Our clamping fixture is a flat cross of four arms in 90 mm square tube with corners rounded to 12 mm, each reaching 685 mm from the centre. Between neighbouring arms a member has to tie their ends together. That member is yours; there are four per fixture, so 400 a year.

Heights count from the arms' underside. Midway between two arms a clamp slide butts against the member's inner face, 456 mm from the centre, and pushes it outward with up to 4.9 kN when 500 kg of work hangs on one jaw. The slide's end plate passes over the member from 30 mm up. A handwheel turns just outside, from 519 mm out, and dips to 23 mm. The fixture sees weld spatter every day.

The room left is 63 mm wide and 30 mm high, and a 60 by 30 mm flat tube fills it with 3 mm to spare at the handwheel. Laid flat, it is stiffest against the slide's push.

If the member took all 4.9 kN in the middle of its 845 mm length, resting freely at its ends, it would bend with 1,035 N m. With a 4 mm wall that makes about 126 MPa, roughly half the yield of S235.

The arms cross its line at 45°, so both ends are mitred at 45° and lie flat against the arms' sides for welding, from 12 mm up. Below that the arms' corners round away: the member's bottom wall stands off by 3 to 12 mm, and its weld must fill that groove. The outer edge is 905 mm long and meets the arms right at their ends; the inner one is 785 mm. Two saw cuts in stock tube make the whole part.

CAD program (build123d, mm):

```python
"""Frame side. x runs along it and y outward; z = 0 is its mid-height, 15 mm above the arms' underside."""

import math
from build123d import *

def rect(u0, u1, v0, v1, radius=0):
    return [(u0, v0, radius), (u1, v0, radius), (u1, v1, radius), (u0, v1, radius)]


FRAME_R = 685
FRAME_TUBE = 90
FRAME_WALL = 4
SIDE_W = 60
SIDE_H = 30


def across(axis, level):
    """The sketch plane square to an axis, with the other two coordinates in their order."""
    return {"X": Plane.YZ.offset(level), "Y": Plane.XZ.offset(-level), "Z": Plane.XY.offset(level)}[axis]


def outline(corners, plane=Plane.XY):
    """A polygon; a corner's third number is its radius or, if negative, its chamfer."""
    area = sum(a[0] * b[1] - b[0] * a[1] for a, b in zip(corners, [*corners[1:], corners[0]]))
    with BuildSketch(plane) as sketch:
        Polygon(*[c[:2] for c in corners[::1 if area > 0 else -1]], align=None)
        for u, v, size in (c for c in corners if len(c) > 2 and c[2]):
            corner = sketch.vertices().sort_by_distance((u, v, 0))[0]
            fillet(corner, size) if size > 0 else chamfer(corner, -size)
    return sketch.sketch


def slab(corners, axis, start, end, mode=Mode.ADD, taper=0):
    """Extrudes a polygon along an axis."""
    way = Vector(*[math.copysign(axis == name, end - start) for name in "XYZ"])
    extrude(outline(corners, across(axis, start)), amount=abs(end - start), dir=way, taper=taper, mode=mode)


CUT = Mode.SUBTRACT


def square_tube(wide, high, wall, radius, start, end):
    """A hollow section along x."""
    slab(rect(-wide / 2, wide / 2, -high / 2, high / 2, radius), "X", start, end)
    slab(rect(wall - wide / 2, wide / 2 - wall, wall - high / 2, high / 2 - wall, radius - wall), "X", start, end, CUT)


SIDE_L = (FRAME_R - FRAME_TUBE / 2) * math.sqrt(2) - SIDE_W  # along its middle

half, out = SIDE_L / 2, SIDE_W / 2
with BuildPart() as tube:
    square_tube(SIDE_W, SIDE_H, FRAME_WALL, 2 * FRAME_WALL, -half - out, half + out)
    slab([(-half - out, out), (out - half, -out), (half - out, -out), (half + out, out)], "Z", -SIDE_H, SIDE_H, Mode.INTERSECT)

result = tube.part
```
